- Closes a terminal box that holds live studs, on a motor exposed to coolant mist (IP64).
- Datum: the box's flat metal rim, 118 square outside, with 3.5 walls and corner bosses of radius 7.
- Screws: four M4 x 16 pan heads with captive serrated washers 8 across, on a 104 square. The box's threads are 8 deep. Head and washer are 3.9 high and should not stand out.
- Gasket: 2 mm foam on the rim, to be squeezed to between 1.2 and 1.5.
- If the lid conducts, it must be earthed through its fixings, with no separate lead.
- Room above the rim: 15.
- It is opened whenever the motor is connected.
- Yearly quantity: 3,000.

The gasket must be squeezed evenly by anyone with a screwdriver. Four stops, 1.35 mm high, therefore stand under the lid round the screws and land on the metal rim. They squeeze the 2 mm foam by about a third and stop there.

I die cast the lid in A380 with stops and screw holes as cast. It is 118 mm square and 12 mm high, with a 2.5 mm top and 3.5 mm sides that match the box. The hollow inside gives wires 9.5 mm more room.

The screw seats are sunk 4.5 mm, so the 3.9 mm heads lie below the top, and about 6 mm of thread engages. Each seat is spot-faced to bare metal for its serrated washer, and the stops are left unpainted. Every corner thus earths the lid by two paths.

The part in build123d (millimetres):

```python
"""Lid. It is earthed at each corner twice: by a serrated washer on a spot-faced seat, and by a stop on the box's milled rim; all are left bare. Its z is up, from the underside of its walls, which lies 1.35 above that rim."""

from functools import cache
from build123d import *

STOCK = 0.6  # on cast faces that are machined
BOX_TOP = 118
BOX_R = 6
BOX_WALL = 3.5
GASKET_GAP = 1.35
LID_STOP_D = 6.8
LID_H, LID_WALL, LID_SCREWS, LID_SINK_D, LID_SINK_L = 12, 2.5, 104, 10, 4.5
CORNER_BOSS_R = 7
CLEARANCE = {3: 3.4, 4: 4.5, 5: 5.5, 6: 6.6}
BASE = (Align.CENTER, Align.CENTER, Align.MIN)
LID_HOLES = [(x * LID_SCREWS / 2, y * LID_SCREWS / 2) for x in (-1, 1) for y in (-1, 1)]


def lid_room():
    with BuildPart() as room:
        with BuildSketch():
            RectangleRounded(BOX_TOP - 2 * BOX_WALL, BOX_TOP - 2 * BOX_WALL, BOX_R - BOX_WALL)
        extrude(amount=LID_H - LID_WALL, taper=3.2)
        fillet(room.edges().group_by(Axis.Z)[-1], 1)
        with Locations(*LID_HOLES):
            Cone(CORNER_BOSS_R, CORNER_BOSS_R + 0.6, LID_H - LID_WALL, align=BASE, mode=Mode.SUBTRACT)
    return room.part


LID_SEAT, LID_SEAT_D = LID_H - LID_SINK_L, 9


@cache
def lid_casting():
    seat = LID_SEAT + STOCK
    with BuildPart() as lid:
        with BuildSketch():
            RectangleRounded(BOX_TOP, BOX_TOP, BOX_R)
        extrude(amount=LID_H, taper=1.5)
        fillet(lid.edges().group_by(Axis.Z)[-1], 1)
        add(lid_room(), mode=Mode.SUBTRACT)
        with Locations(*[(*p, -GASKET_GAP) for p in LID_HOLES]):
            Cone(LID_STOP_D / 2 - 0.2, LID_STOP_D / 2, GASKET_GAP, align=BASE)
            Cone(CLEARANCE[4] / 2 - 0.05, CLEARANCE[4] / 2 + 0.45, seat + GASKET_GAP, align=BASE, mode=Mode.SUBTRACT)
        with Locations(*[(*p, seat) for p in LID_HOLES]):
            Cone(LID_SINK_D / 2 - 0.35, LID_SINK_D / 2, LID_H - seat, align=BASE, mode=Mode.SUBTRACT)
    return lid.part


with BuildPart() as lid:
    add(lid_casting())
    with Locations(*[(*p, LID_SEAT) for p in LID_HOLES]):
        Cylinder(LID_SEAT_D / 2, LID_SINK_L, align=BASE, mode=Mode.SUBTRACT)

result = lid.part
```
